In a 21.1 kV socket a removable copper contact stands in a bore in a plastic boss. The thin air round it would discharge if the plastic beside it were not at line voltage. This piece prevents that.

Depths in mm from the socket's mouth:
- Contact barrel: 15.6 across, from 56.6 to 72.4; it must screw in and out freely.
- Conductor's head: 16.64 across, from 72.4 with a 0.6 lead-in, up to a brim 19.05 across at 77.8. The piece is held here and takes its voltage here.
- Boss: 24.2 across at its top, 57 deep, and 25.4 at 70. It is moulded round the piece under pressure, with a steel pin filling the bore. Leave at least 2.5 of plastic outside, and some over the end.
- No sharp edge at the mouth end.

Yearly need: 100,000.

A plain conducting tube does the job: live metal inside and outside the air gap leaves no voltage across it. I turn it from 3/4 in brass C260 tube, whose 19.05 mm outside already matches the brim, so only bore and ends are cut.

The bore is 16.6 mm. That leaves 0.5 mm round the contact's barrel and 0.04 mm of interference on the head, over 4.8 mm of length. If the tube took all the stretch, the hoop stress would be 0.04 / 16.6 × 110,000 = 265 MPa, which drawn brass bears elastically. The bore must be held close, since the mould's pin supports the 1.2 mm wall against the melt.

It runs from the brim to 58 deep, so 1 mm of plastic covers its end and at least 2.6 mm its side. The outer edge at the mouth is rounded to 0.8 mm to lower the field there. The bore's edge at that end is rounded too, since left square it would be a sharp edge right beside the air. The outer round leaves 0.4 mm of flat end face, so this one is 0.2 mm.

CAD program (build123d, mm):

```python
"""Sleeve."""

from build123d import *

BRIM_Z = 77.8
SLEEVE_Z = 58
SLEEVE_D = 19.05
SLEEVE_BORE = 16.6
SLEEVE_ROUND = 0.8
BORE_ROUND = 0.2

with BuildPart() as sleeve:
    with BuildSketch(Plane.XY.offset(SLEEVE_Z)):
        Circle(SLEEVE_D / 2)
        Circle(SLEEVE_BORE / 2, mode=Mode.SUBTRACT)
    extrude(amount=BRIM_Z - SLEEVE_Z)
    fillet(sleeve.edges().group_by(Axis.Z)[0].sort_by(SortBy.RADIUS)[-1], SLEEVE_ROUND)
    fillet(sleeve.edges().group_by(Axis.Z)[0].sort_by(SortBy.RADIUS)[0], BORE_ROUND)

result = sleeve.part
```
